When a spraying drone is folded for the van, each arm has to snap into a holder on the frame and come out again with a pull of about 100 N. The arm is a 50 mm tube that runs along a frame beam, up to 11.5° out of parallel with it. A rubber liner, 16 mm wide and 6.3 mm thick at its crown, is bonded into the holder and touches the tube; its free bore is 49.4 mm.

The beam's face is 40 mm wide, including a 2 mm radius at each edge. It lies 38 mm below the tube's axis, with its middle 55 mm to the side, and has two M4 threads there, 8 mm either way along the beam. The tube arrives from the side away from the beam, and sinks toward the level of its face at 6° to 9° as it comes. Sun, spray and road vibration are normal. Yearly need: 2,400.

A snap fit wants a springy jaw, and 2,400 a year pay for a mould, so this is glass-filled nylon. The jaw is a band 3.5 mm thick and 16 mm wide, with an inner radius of 31 mm: the liner's 24.7 mm and its 6.3 mm of rubber. It wraps 230°, and its mouth is turned up by 7.5° to meet the sinking tube. The liner's mouth is then 2 × 24.7 × sin 65° = 45 mm, about 5 mm narrower than the tube, and most of the give comes from the rubber. The pull of 100 N is still to be tested.

A pull at the tube's height tips the jaw about its foot with 100 N × 38 mm = 3.8 N m. So a 3.5 mm rib runs round the band, deepest at the back, and down into the foot. The foot is 36 × 26 mm and stays within the beam's width. The mould opens along the tube, with half a degree of draft each way, and a slide forms the sole and the screw holes.

CAD program (FreeCAD, mm):

```python
"""Arm clip. A ribbed nylon jaw into which a folded arm snaps, about the tube's axis. Its mouth looks along x, turned up by 7.5°."""

import math
import FreeCAD as App
import Part
from FreeCAD import Vector


def sin(degrees):
    return math.sin(math.radians(degrees))


def cos(degrees):
    return math.cos(math.radians(degrees))


def tan(degrees):
    return math.tan(math.radians(degrees))


CLIP_REACH, CLIP_HEIGHT, CLIP_FOOT, CLIP_SCREW_Y = 55, 38, (36, 26), 8  # from the middle of its foot to the folded tube
CLIP_R, CLIP_W, CLIP_WALL, CLIP_RIB, CLIP_WRAP, CLIP_TILT = 31, 16, 3.5, 10, 230, 7.5
CLEAR = {3: 3.4, 4: 4.5, 5: 5.5, 6: 6.6, 8: 9}
TAPER = 0.5


def outline(points, y=0):
    """A closed wire through points (x, z), at y."""
    corners = [Vector(x, y, z) for x, z in points]
    return Part.makePolygon(corners + corners[:1])


def prism(points, width):
    """A plate of the given width, with its middle at y = 0."""
    return Part.Face(outline(points, -width / 2)).extrude(Vector(0, width, 0))


def disc(r, x, width):
    return Part.makeCylinder(r, width, Vector(x, -width / 2, 0), Vector(0, 1, 0))


def jaw_profile(y, inset):
    """The jaw's section at y, with all its sides moved in by inset."""
    inner, outer = CLIP_R + inset, CLIP_R + CLIP_WALL - inset
    middle = 180 + CLIP_TILT

    def point(r, side):
        half = CLIP_WRAP / 2 - math.degrees(math.asin(inset / r))
        a = middle + side * half
        return Vector(r * cos(a), y, r * sin(a))

    return Part.Wire([
        Part.Arc(point(outer, -1), point(outer, 0), point(outer, 1)).toShape(),
        Part.LineSegment(point(outer, 1), point(inner, 1)).toShape(),
        Part.Arc(point(inner, 1), point(inner, 0), point(inner, -1)).toShape(),
        Part.LineSegment(point(inner, -1), point(outer, -1)).toShape(),
    ])


def foot_profile(y, inset):
    """The foot's section at y, with all its sides moved in by inset."""
    u = CLIP_FOOT[0] / 2 - inset
    v = CLIP_WALL + 0.05 - inset
    return outline([(-CLIP_REACH + a * u, -CLIP_HEIGHT + b * v) for a, b in ((-1, -1), (1, -1), (1, 1), (-1, 1))], y)


def tapered(profile, depth):
    """Both halves of a body that narrows from y = 0 to either side."""
    inset = depth * tan(TAPER)
    halves = [Part.makeLoft([profile(0, 0), profile(side * depth, inset)], True, True) for side in (-1, 1)]
    return halves[0].fuse(halves[1])


def clip_holes():
    return [Part.makeCylinder(CLEAR[4] / 2, CLIP_WALL + 1.1, Vector(-CLIP_REACH, y, -CLIP_HEIGHT - 1)) for y in (-CLIP_SCREW_Y, CLIP_SCREW_Y)]


def clip_sole():
    """What lies under the foot."""
    length, width = CLIP_FOOT
    return Part.makeBox(length, width, CLIP_HEIGHT, Vector(-CLIP_REACH - length / 2, -width / 2, -2 * CLIP_HEIGHT))


reach = 4 * CLIP_R
mouth = prism([(0, 0), *((-reach * cos(a), -reach * sin(a)) for a in (CLIP_TILT + CLIP_WRAP / 2, CLIP_TILT - CLIP_WRAP / 2))], CLIP_W)

jaw = tapered(jaw_profile, CLIP_W / 2)

# the rib is deepest at the back, where it runs down to the foot
rib = disc(CLIP_R + CLIP_RIB, -3, CLIP_WALL)
rib = rib.fuse(prism([(-CLIP_REACH - CLIP_FOOT[0] / 2 + 1, 1 - CLIP_HEIGHT), (0, 1 - CLIP_HEIGHT), (-CLIP_R - 4, CLIP_R - 6)], CLIP_WALL)).removeSplitter()
rib = rib.cut(disc(CLIP_R + 1, 0, CLIP_W))
rib = rib.cut(mouth.translated(Vector(-1, 0, 0)))

foot = tapered(foot_profile, CLIP_FOOT[1] / 2)

clip = jaw.fuse(rib).fuse(foot).removeSplitter()
for tool in [clip_sole(), *clip_holes()]:
    clip = clip.cut(tool)

result = clip.removeSplitter()
Part.show(result)
```
